- Right half of the upright wall round a robot's base. Datum: floor centre; x forward, z up, mm; angles from the nose.
- Whole outline: a rounded square, 530 long and 540 wide; the other half meets this one at y = 0.
- Lower band ends at z 85, upper cover starts at z 250.
- Bonded to two 6 thick ribs inside, at z 90 to 96 and 223 to 229.
- Battery door in the tail: from y = 0 to −108, up to z 202.
- A lidar at x 198, y 0 scans at z 245, up to 110° either side of straight ahead; a light band, z 229 to 239, must show round the front.
- Sensors behind the wall at 9.5°, 29.5°, 50° and 150.5°: two eyes each, middle z 172. At 9.5° and 50° the eyes stand in the wall, 9.8 across and 19 apart upright; at 29.5° and 150.5° they are 6 across, sit further back and look 35° down, and their sight lines cross the wall 19 apart upright.
- Speaker, 40 across, at 150.5°, z 120.
- Knocks, wiping with disinfectant; 200 a year.

At 200 a year a mould for a shell over half a metre long won't pay, so it is vacuum formed in ABS to a 3 mm wall and routed. The sheet must start thicker, and the tool's two closed ends, 0.12 m² each, would together take more of it than a single wall's 0.14 m². So four walls are formed in one piece, 680 mm high, and routed apart; before routing, left and right halves are alike. The tool's face of 0.53 × 0.68 = 0.36 m² is drawn out to 0.88 × 0.68 + 2 × 0.12 = 0.84 m², so a wall of 3 mm on average needs a sheet of 3 × 0.84 / 0.36 = 7 mm. It thins unevenly, so the first forming must still be measured at its thinnest places. Forming needs the half to leave its tool sideways, but at nose and tail the wall would run parallel to that pull. I lean it 3° there. The wall stands from z 85.5 to 249.5, with half-millimetre gaps to its neighbours. The light slot is cut out of the top edge: down to z 229 ahead of x = 60, then rising in an arc to a point at x = −25. The lidar's rearmost ray leaves at about x = 105, so it never meets the rising part. The battery opening stops at z 203, which leaves a strip above it that reaches the other half. Each sensor gets two 10 mm holes, and the speaker a group of seven 6 mm holes, all drilled in a jig. Looking 35° down through 3 mm of wall, a 10 mm hole leaves 10 cos 35° − 3 sin 35° = 6.5 mm, enough for the 6 mm eyes.

The model, in FreeCAD:

```python
"""Right base shell."""

import math

import FreeCAD as App
import Part
from FreeCAD import Vector

REAR, FRONT, WIDTH = -265, 265, 270
FULLNESS = 2.85  # 2 is an ellipse, more is squarer
DRAFT = 3  # the half shells lean this much at their parting
WALL = 3
SEAM = 0.5
BAND_Z = (23, 85)
BASE_TOP = 250
ARC_Z, ARC_FULL_X, ARC_TIP_X = 229, 60, -25
SONAR_Z, SONAR_PITCH, SONAR_EYE = 172, 19, 10
SONAR_TURNS, CLIFF_TURN = (-50, -9.5, 9.5, 50), 29.5
CLIFF_TURNS = (CLIFF_TURN, 180 - CLIFF_TURN, 180 + CLIFF_TURN, 360 - CLIFF_TURN)
LEFT_EYE_TURNS = (*SONAR_TURNS[2:], *CLIFF_TURNS[:2])
BATTERY_DOOR_TURN = 22.5
BATTERY_DOOR_Z = 203
SPEAKER_Z = 120
SPEAKER_TURNS = CLIFF_TURNS[1:3]
GRILLE_HOLE = 6
GRILLE_PITCH = 10


def sin(degrees):
    return math.sin(math.radians(degrees))


def cos(degrees):
    return math.cos(math.radians(degrees))


def tan(degrees):
    return math.tan(math.radians(degrees))


def bores(places, d, depth, above=0):
    """Cutters for holes down the z axis of each place."""
    cutters = []
    for place in places:
        cutter = Part.makeCylinder(d / 2, depth + above, Vector(0, 0, -depth))
        cutters.append(cutter.transformed(place.toMatrix()))
    return cutters


def squircle(turn):
    reach = (abs(cos(turn)) ** FULLNESS + abs(sin(turn)) ** FULLNESS) ** (-1 / FULLNESS)
    return reach * cos(turn), reach * sin(turn)


def skin(z, turn):
    """The point of the skin at a height and an angle from the nose. A half shell keeps its draft past the parting."""
    u, v = squircle(turn)
    lean = tan(DRAFT) * WIDTH * v
    return Vector((REAR + FRONT) / 2 + ((FRONT - REAR) / 2 - lean) * u, WIDTH * v, z)


def outward(turn):
    along = skin(0, turn + 0.1) - skin(0, turn - 0.1)
    return along.cross(Vector(0, 0, 1)).normalize()


def beneath(z, turn, depth):
    """The point at height z that lies depth under the skin."""
    return skin(z, turn) - outward(turn) * depth


def on_skin(z, turn):
    """A place on the skin: z outward, x level."""
    up = Vector(0, 0, 1)
    normal = outward(turn)
    return App.Placement(skin(z, turn), App.Rotation(up.cross(normal), up, normal, "ZXY"))


def contour(z, depth, first, last):
    count = max(6, 2 * round((last - first) / 22))
    points = [beneath(z, first + (last - first) * k / count, depth) for k in range(count + 1)]
    curve = Part.BSplineCurve()
    curve.interpolate(Points=points, Parameters=[float(k) for k in range(count + 1)])
    return curve


def upright(outer, inner, low, high, first=-4, last=184):
    """A band of the base's upright wall."""
    a, b = contour(low, outer, first, last), contour(low, inner, first, last)
    rim = [a, Part.LineSegment(a.EndPoint, b.EndPoint), b, Part.LineSegment(b.StartPoint, a.StartPoint)]
    face = Part.Face(Part.Wire([curve.toShape() for curve in rim]))
    return face.extrude(Vector(0, 0, high - low))


def sonar_eyes(turns):
    return [on_skin(SONAR_Z + k * SONAR_PITCH / 2, turn) for turn in turns for k in (-1, 1)]


def grille():
    centre = on_skin(SPEAKER_Z, SPEAKER_TURNS[0])
    spots = [Vector(0, 0, 0)] + [Vector(GRILLE_PITCH * cos(60 * k), GRILLE_PITCH * sin(60 * k), 0) for k in range(1, 7)]
    return [centre * App.Placement(spot, App.Rotation()) for spot in spots]


def arc_notch():
    """The room for the light arc, above its lower edge."""
    run, rise = ARC_FULL_X - ARC_TIP_X, BASE_TOP - ARC_Z
    radius = (run ** 2 + rise ** 2) / (2 * rise)
    half_sweep = math.atan2(rise, run)
    start = Vector(ARC_FULL_X, 0, ARC_Z)
    middle = start + Vector(-radius * math.sin(half_sweep), 0, radius * (1 - math.cos(half_sweep)))
    tip = Vector(ARC_TIP_X, 0, BASE_TOP)
    arc = Part.Arc(start, middle, tip).toShape()
    rest = Part.makePolygon([tip, Vector(300, 0, BASE_TOP), Vector(300, 0, ARC_Z), start])
    return Part.Face(Part.Wire([arc] + rest.Edges)).extrude(Vector(0, 300, 0))


def make_left_base_shell():
    shell = upright(0, WALL, BAND_Z[1] + SEAM, BASE_TOP - SEAM)
    shell = shell.cut(Part.makeBox(600, 50, 300, Vector(-300, SEAM / 2 - 50, 0)))
    shell = shell.cut(arc_notch())
    shell = shell.cut(upright(-2, WALL + 2, BAND_Z[1], BATTERY_DOOR_Z, 180 - BATTERY_DOOR_TURN))
    shell = shell.cut(bores(sonar_eyes(LEFT_EYE_TURNS), SONAR_EYE, 2 * WALL, 2))
    return shell.cut(bores(grille(), GRILLE_HOLE, 2 * WALL, 2))


result = make_left_base_shell().mirror(Vector(0, 0, 0), Vector(0, 1, 0))
Part.show(result)
```
